Fingers and knocks should be kept off the front of a walking robot's hip joints by a guard under its chest, 20 a year, used indoors and carrying no working load. Measured from the point midway between two locating pegs on the chest's flat underside (3.6 mm across, 2.2 long, at 16 mm to each side), the floor reaches 13.5 mm forward and 11.5 back, tapping screws of 2.9 mm go up into it 26 mm to each side, in line with the pegs, and the hip forks begin 15.5 mm behind, each 21 mm wide, centred 41 mm to its side and reaching 22.5 mm below the floor. The hips lean up to 10 degrees in and 45 out. The thighs, swung forward by up to 80 degrees, then come up to 16 mm below the floor over the guard's depth, or to 14.4 mm at 53 mm from the middle, and chest and guard are separate pieces whose lengths may differ by a few tenths.

With only knocks to take, a hollow PLA box is enough: 106 wide, 13 deep and 13 high, with 2 mm walls. A box 78 wide and 18 high would be 2 mm too high: the raised thighs come up to 16 mm below the floor and would strike it. It would also be too narrow: it would end 39 mm from the middle and cover only the inner 8.5 mm of each hip fork, which runs from 30.5 to 51.5 mm. At 106 wide and 13 high, the guard covers the forks' full width with the legs straight down and clears the thighs by 1.4 mm, but the forks' lowest 9.5 mm stay open to let the thighs pass. The back stays 8 mm ahead of the hip forks.

The top is 3.4 mm thick, so the 2.2 mm pegs sit fully inside it and the screws have something to clamp. The box is open below, which lets a driver reach the screws and lets the part print top down without support.

Two pegs in two round holes would jam if the pieces shrank differently. So one hole is round, 3.8 mm, and sets the place. The other is a slot 1 mm longer, lying along the line of the pegs, and only stops the guard from turning. The screw hole on the slot's side is a slot too, for the same reason.

The part in FreeCAD (millimetres):

```python
"""Apron. The point midway between the pegs on the chest's underside is at (0, -31.5, -11.5) here; the robot faces -y, and z is up."""

import FreeCAD as App
import Part
from FreeCAD import Vector

PLAY = 0.2  # across a peg in its printed hole
LEAD_IN = 0.4
CLEAR = {2: 2.4, 2.2: 2.5, 2.5: 2.9, 2.9: 3.3, 3: 3.4}
PEG_D = 3.6
PEG_SLIP = 1  # no two prints shrink alike: one peg sits in a round hole, the other in a slot that is longer than wide by this
CHEST_BOTTOM = -11.5
APRON_HALF, APRON_Y, APRON_H, APRON_TOP = 53, (-37, -24), 13, 3.4  # as wide as the hip forks reach, and 1.4 clear of the raised thighs
APRON_SCREWS = [(s * 26, -31.5) for s in (-1, 1)]
APRON_PEGS = [(s * 16, -31.5) for s in (-1, 1)]


def block(u0, u1, v0, v1, top, height, r):
    """A box between limits, down from its top, with rounded upright edges."""
    box = Part.makeBox(u1 - u0, v1 - v0, height, Vector(u0, v0, top - height))
    return box.makeFillet(r, [e for e in box.Edges if e.BoundBox.ZLength > height / 2])


def slot_wire(x, y, z, d):
    """The outline of a slot along x."""
    a, r = PEG_SLIP / 2, d / 2
    p1, p2 = Vector(x - a, y - r, z), Vector(x + a, y - r, z)
    p3, p4 = Vector(x + a, y + r, z), Vector(x - a, y + r, z)
    return Part.Wire([
        Part.LineSegment(p1, p2).toShape(),
        Part.Arc(p2, Vector(x + a + r, y, z), p3).toShape(),
        Part.LineSegment(p3, p4).toShape(),
        Part.Arc(p4, Vector(x - a - r, y, z), p1).toShape(),
    ])


def holes_and_slots(shape, z, points, d, depth, lead_in=0):
    """Down into a face at z: round holes on the robot's right, and slots along x on its left."""
    for x, y in points:
        if x < 0:
            shape = shape.cut(Part.makeCylinder(d / 2, depth, Vector(x, y, z - depth)))
            if lead_in:
                shape = shape.cut(Part.makeCone(d / 2, d / 2 + lead_in, lead_in, Vector(x, y, z - lead_in)))
        else:
            shape = shape.cut(Part.Face(slot_wire(x, y, z, d)).extrude(Vector(0, 0, -depth)))
            if lead_in:
                outlines = [slot_wire(x, y, z - lead_in, d), slot_wire(x, y, z, d + 2 * lead_in)]
                shape = shape.cut(Part.makeLoft(outlines, True, True))
    return shape


def peg_holes(shape, z, points, depth):
    return holes_and_slots(shape, z, points, PEG_D + PLAY, depth, LEAD_IN)


def make_apron():
    """The guard in front of the hips; hollow from below."""
    apron = block(-APRON_HALF, APRON_HALF, *APRON_Y, CHEST_BOTTOM, APRON_H, 3)
    apron = apron.cut(block(2 - APRON_HALF, APRON_HALF - 2, APRON_Y[0] + 2, APRON_Y[1] - 2, CHEST_BOTTOM - APRON_TOP, APRON_H, 1))
    apron = holes_and_slots(apron, CHEST_BOTTOM, APRON_SCREWS, CLEAR[2.9], APRON_TOP)
    apron = peg_holes(apron, CHEST_BOTTOM, APRON_PEGS, APRON_TOP)
    return apron.removeSplitter()


result = make_apron()
Part.show(result)
```
